- The metal skeleton of a positive plate in a lead-acid cell: it holds the active paste and leads its current out.
- Datum: the middle of the plate's top edge.
- The finished plate is 2.8 mm thick at the top and 2.5 mm at the foot. Paste must cover both faces everywhere.
- A folded mat 155 mm wide encloses the plate and must reach at least 3 mm past each side. The cell's floor is 167.5 mm below the datum, and the mat's fold takes 1.5 mm of that.
- A strap 24 mm wide is cast over the plate's connection, 62 mm to one side of the datum. Its underside is 6 mm above the top edge, and it needs 2.5 mm of metal inside it.
- Current: 11.3 A lasting, a quarter of the battery's 45 A.
- It stands in sulfuric acid at positive potential, so it corrodes slowly throughout its life.
- 1.2 million a year.

Corrosion in acid at positive potential leaves lead as the practical metal. I use strip with a little calcium for stiffness and tin for the corrosion layer. At 1.2 million a year, punching from rolled strip suits a flat part with one repeated window.

The body is 148 x 166 mm, which leaves the mat 3.5 mm over at each side. Strip of 2 mm leaves 0.4 mm of paste on each face at the top and 0.24 mm at the foot. Seventy windows, 7 by 10, let the paste join through from face to face. The wires between them are 1.8 mm wide, as metal to corrode. Side and foot frames are 2.5 mm. The top bar is 6 mm, because most of the current runs along it to the lug.

The lug is 18 mm wide and 8.5 mm high: 6 mm to reach the strap and 2.5 mm inside it. Its 36 mm² carry 11.3 A at 0.3 A/mm². Window and outline corners have 1 mm radii.

The model, in CadQuery:

```python
"""Positive grid."""

import cadquery as cq

floor = 3.5
plate_w = 148
plate_h = 166
plate_r = 1
pos_grid_t = 2
pos_wire = 1.8
columns, rows, frame, top_bar, window_r = 7, 10, 2.5, 6, 1
lug_w, lug_in = 18, 2.5
mat_t = 1.5
strap_z = 177
terminal_y = 62
plate_top = floor + mat_t + plate_h
lug_h = strap_z + lug_in - plate_top


def grid_outline():
    """Corners of a grid; its top edge lies on the x axis."""
    side, left, right = plate_w / 2, terminal_y - lug_w / 2, terminal_y + lug_w / 2
    return [(-side, -plate_h), (side, -plate_h), (side, 0), (right, 0), (right, lug_h), (left, lug_h), (left, 0), (-side, 0)]


def grid_windows(wire):
    """Size and centres of a grid's windows."""
    across, down = (plate_w - 2 * frame + wire) / columns, (plate_h - top_bar - frame + wire) / rows
    centres = [((i - (columns - 1) / 2) * across, wire / 2 - top_bar - (j + 0.5) * down) for j in range(rows) for i in range(columns)]
    return (across - wire, down - wire), centres


def grid(thick, wire):
    size, centres = grid_windows(wire)
    base = cq.Workplane("XY", origin=(0, 0, -thick / 2))
    plate = base.polyline(grid_outline()).close().extrude(thick).edges("|Z").fillet(plate_r)
    windows = base.pushPoints(centres).rect(*size).extrude(thick).edges("|Z").fillet(window_r)
    return plate.cut(windows)


result = grid(pos_grid_t, pos_wire)
```
